This part sits between gear and motor in a rover's drive. It carries the rotor's lower ball bearing and centres the motor's case. Ten a year.

Heights from the outer face of the fixed gear ring, toward the motor:
- Gear ring: 85 mm outside, 63.5 at the teeth, in an 85 mm bore; twelve M4 screws on a 75 circle clamp the stack. The turning gear cup ends level with its face.
- Wave generator hub: 25.1 mm across, up to 5.2. Above it a spacer, 14.5 across, up to 7.2.
- Ball bearing: 12 × 21 × 5, from 7.2 to 12.2.
- Motor case: seats at 5, bore 60.05.
- Windings: from 11.7, inside diameter 45.6. Rotor collar: 36 across, from 13.2.

The rotor turns at about 850 rpm. The gear's thrust is about 150 N, either way.

Everything here is round and must share one axis, so the part is turned from 6061-T6 in two set-ups, then drilled with twelve 4.5 mm holes. A rim 84.96 mm across and 5 thick goes into the housing's bore and is clamped between gear ring and motor case. A 60.01 mm spigot, 2 high, centres the case with 0.04 mm of play.

Inside 66 mm the underside stands back 1 mm, so the turning gear cup does not rub. A 28 mm recess clears the generator's hub by 1.4 mm all round.

The bearing seat rises inside the motor case and ends just within the windings. Its wall is 2 mm thick at the top and ends 1 mm short of the rotor's collar. The outer ring is bonded in at 0.02 mm of play. Thrust toward the gear rests on a 1 mm lip; 150 N shears it at about 2 MPa. The bond takes the other direction.

The model, in OpenSCAD:

```openscad
// Bearing plate. Origin in the drive's output face, +z toward the motor; the gear ring's outer face, from which the brief counts, is at z = 60.8.

$fn = 180;
eps = 0.01;

CLEAR = 4.5;  // ISO 273 clearance hole for M4
LEAD_IN = 0.5;
PLAY = 0.04;
SLIP = 0.02;
FLANGE_L = 12;
DISC_T = 4;
BALL = [12, 21, 5];  // bore, outside diameter, width
PLATE_T = 5;
HUB_SPACER = 2;

// The sizes of the drive
race_w = 13;
ring_d = 85;
ring_w = 10;
ring_pcd = 75;
ring_n = 12;
teeth_d = 63.5;
gear_l = 37;
hub = 25.1;
hub_up = 5.2;
stator = 60;

// The heights at which its parts stack
race_top = FLANGE_L + race_w;
cup_z = race_top + DISC_T;
ring_z = cup_z + gear_l - ring_w - hub_up;
plate_z = ring_z + ring_w;
hub_z = plate_z + hub_up;
can_z = plate_z + PLATE_T;
ball_z = hub_z + HUB_SPACER;
ledge = round(teeth_d + 2.5);

d = ring_d - PLAY;
spigot = stator + 0.01;
room = round(hub + 3);
top = ball_z + BALL[2];
seat = BALL[1] + SLIP;
lip = BALL[1] - 2.5;

module half_section() {
    polygon([
        [ledge / 2, plate_z],
        [d / 2 - LEAD_IN, plate_z],
        [d / 2, plate_z + LEAD_IN],
        [d / 2, can_z],
        [spigot / 2, can_z],
        [spigot / 2, can_z + 2 - LEAD_IN],
        [spigot / 2 - LEAD_IN, can_z + 2],
        [room / 2 + 3, can_z + 2],
        [room / 2 + 3, ball_z + 2.5],
        [BALL[1] / 2 + 2, ball_z + 2.5],
        [BALL[1] / 2 + 2, top],
        [seat / 2 + LEAD_IN, top],
        [seat / 2, top - LEAD_IN],
        [seat / 2, ball_z],
        [lip / 2, ball_z],
        [lip / 2, hub_z + 1],
        [room / 2, hub_z + 1],
        [room / 2, plate_z + 1],
        [ledge / 2, plate_z + 1]
    ]);
}

module ring_holes() {
    for (k = [0 : ring_n - 1])
        rotate([0, 0, 360 * k / ring_n])
            translate([ring_pcd / 2, 0, plate_z - eps])
                cylinder(d = CLEAR, h = PLATE_T + 2 * eps, $fn = 96);
}

difference() {
    rotate_extrude() half_section();
    ring_holes();
}
```
